The top of a black nylon servo case has a flat recess, 15.6 x 15.0 mm with 1.4 mm corners and 0.1 mm deep, and it needs a label there that carries the name and ratings. It is put on by hand once the case is closed, on 200,000 servos a year, gets rubbed by fingers and dust, and may reach 60 C in a parked car. Nothing passes over it closer than 2 mm.

Paper would scuff and lift, so I use self-adhesive metallised polyester film, which takes the rubbing and the heat. At this volume it is cut from the roll on a rotary press with an etched flexible die, and any outline costs the same. That die holds the size to about 0.1 mm either way, so the largest label still drops into the recess; a steel-rule die may be out by 0.25 mm, more than the 0.2 mm to spare across it.

The label is 15.4 x 14.8 mm with 1.3 mm corners. That follows the recess with 0.1 mm all round, enough to place it by hand without an edge riding up the rim. The film is 0.2 mm thick, so half of that sits below the rim and the edge is harder to pick at. It is flat, with no holes or tabs.

The model, in OpenSCAD:

```openscad
// Label.

$fn = 96;

label_l = 15.4;
label_w = 14.8;
label_r = 1.3;
label_t = 0.2;

module rounded_rectangle(l, w, r) {
    offset(r = r)
        square([l - 2 * r, w - 2 * r], center = true);
}

linear_extrude(height = label_t)
    rounded_rectangle(label_l, label_w, label_r);
```
